A hand lever turns this shaft by 65 degrees to push a valve's plunger 11.3 mm. Heights are from the plunger's axis, which passes 8.8 mm from the shaft's axis. The shaft runs in a greased 25.4 mm brass bore from -10.5 to +18.75 mm. An 11 mm plunger nose crosses it at height 0, and on the other side a 4.83 mm screw crosses at +14.5 mm, 5.7 mm from the shaft's axis, to keep it from lifting. A 4 mm dowel at 10.6 mm radius drives the nose. A 6 mm stop pin at 8 mm radius stands 3.75 mm out of the bore's floor. Seen from above, and counted counterclockwise from the way the plunger points out of the valve, the dowel rests at -52 degrees and the stop pin stands at 190; the lever turns the shaft clockwise. The lever's clamp, bored 9.5 mm and 13 mm thick, sits from +22 mm up. People may lean on the lever with 11.9 N m either way; 5,000 a year.

I make crank and bearing one: a 25.28 mm drum that fills the bore with 0.12 mm of play and carries the dowel on both sides of the nose. Brass turns fast, and with grease it runs well enough at hand speed.

Two gaps are milled in the drum, 12 mm high for the nose and 5.5 mm for the screw. Their flanks meet in an arc of 2.8 mm radius round the shaft's axis. Nose and screw both pass 3.3 mm from that axis, so 0.5 mm stays free through the whole swing.

Under the drum, an arc slot 6.2 mm wide and 5 mm deep meets the stop pin at both ends of travel, so leaning on the lever doesn't load dowel or plunger. The stem is 9.47 mm, knurled for the clamp, above a 13 mm shoulder that sets the clamp's height. At 11.9 N m it sees 71 MPa of shear. Both roots have 0.8 mm radii.

CAD program (build123d, mm):

```python
"""Crank shaft."""

from math import acos, cos, degrees, radians
from build123d import *

BODY_L = 101.6
SQUARE = 37.5
SCREW_PITCH = 29
END = BODY_L / 2
SHAFT_AT = (15, 8.8)
JOURNAL_D, FLOOR_Z = 25.4, -10.5
SHAFT_D, SHAFT_TOP, PIN_D, CRANK_R, CRANK_ANGLE, NOTCH_W = 9.5, 35, 4, 10.6, -52, 4.5
STROKE = 11.3
NOTCH_H = 3
PIN_MOUTH = 3
SHOULDER_D, ROOT_R, PRESS = 13, 0.8, 0.02  # the block's seat on the stem; the pins' interference
DRUM_D, STEM_D = JOURNAL_D - 0.12, SHAFT_D - 0.03
SHAFT_X = END + SHAFT_AT[0]
PIN_X = SHAFT_X + CRANK_R * cos(radians(CRANK_ANGLE))
SWING = CRANK_ANGLE + degrees(acos((PIN_X - STROKE - SHAFT_X) / CRANK_R))
GAPS, GAP_FLANK = [(0, 12, -1), (SCREW_PITCH / 2, 5.5, 1)], 2.8
STOP_D = 6
STOP_R = 8
STOP_ANGLE = 190
ARC_W = 6.2
ARC_DEPTH = 5
BLOCK_T = 13
BREAK = 0.4
LOW, HIGH = [(Align.CENTER, Align.CENTER, z) for z in (Align.MIN, Align.MAX)]


def near(sketch, x, y):
    return sketch.vertices().sort_by_distance((x, y, 0))[0]


def gap_flanks(side, distance=GAP_FLANK):
    """The apex of a vee gap and the ways of its flanks: one lies along the plunger at rest, the other at full swing."""
    apex = Vector(0, side * distance / cos(radians(SWING / 2))).rotate(Axis.Z, SWING / 2 - CRANK_ANGLE)
    return apex, Vector(side, 0).rotate(Axis.Z, -CRANK_ANGLE), Vector(-side, 0).rotate(Axis.Z, SWING - CRANK_ANGLE)


def arc_ends():
    """Angles on the drum of the centres of the arc slot's ends."""
    spare = degrees((ARC_W - STOP_D) / 2 / STOP_R)
    return STOP_ANGLE - CRANK_ANGLE + spare, STOP_ANGLE - CRANK_ANGLE + SWING - spare


first, last = arc_ends()
with BuildPart() as shaft:
    with Locations((0, 0, FLOOR_Z)):
        Cylinder(DRUM_D / 2, SQUARE / 2 - FLOOR_Z, align=LOW)
        chamfer(shaft.edges().filter_by(GeomType.CIRCLE), BREAK)
        Cylinder(SHOULDER_D / 2, SHAFT_TOP - BLOCK_T - FLOOR_Z, align=LOW)
        Cylinder(STEM_D / 2, SHAFT_TOP - FLOOR_Z, align=LOW)
    for d, z in ((SHOULDER_D, SQUARE / 2), (STEM_D, SHAFT_TOP - BLOCK_T)):
        fillet(shaft.edges().sort_by_distance((-d / 2, 0, z))[0], ROOT_R)
    chamfer(shaft.edges().sort_by(Axis.Z)[-1], BREAK)
    for z, width, side in GAPS:
        apex, a, b = gap_flanks(side)
        out = apex.normalized()
        with BuildSketch(Plane.XY.offset(z)) as gap:
            Polygon(apex, *[apex + way * JOURNAL_D for way in (a, a + out, b + out, b)], align=None)
            fillet(near(gap, apex.X, apex.Y), GAP_FLANK)
        extrude(amount=width / 2, both=True, mode=Mode.SUBTRACT)
    with BuildSketch(), Locations((CRANK_R, 0)):
        Circle((PIN_D - PRESS) / 2)
        Rectangle(PIN_D, PIN_MOUTH, align=(Align.MIN, Align.CENTER))
    extrude(amount=SQUARE, both=True, mode=Mode.SUBTRACT)
    with BuildSketch(Plane.YZ.offset(CRANK_R)), Locations((0, SQUARE / 2)):
        RectangleRounded(NOTCH_W, 2 * NOTCH_H, PIN_MOUTH / 2)
    extrude(amount=PIN_D, mode=Mode.SUBTRACT)
    with BuildSketch(Plane.XY.offset(FLOOR_Z)):
        SlotArc(Edge.make_circle(STOP_R, start_angle=first, end_angle=last), ARC_W)
    extrude(amount=ARC_DEPTH, mode=Mode.SUBTRACT)

result = shaft.part
```
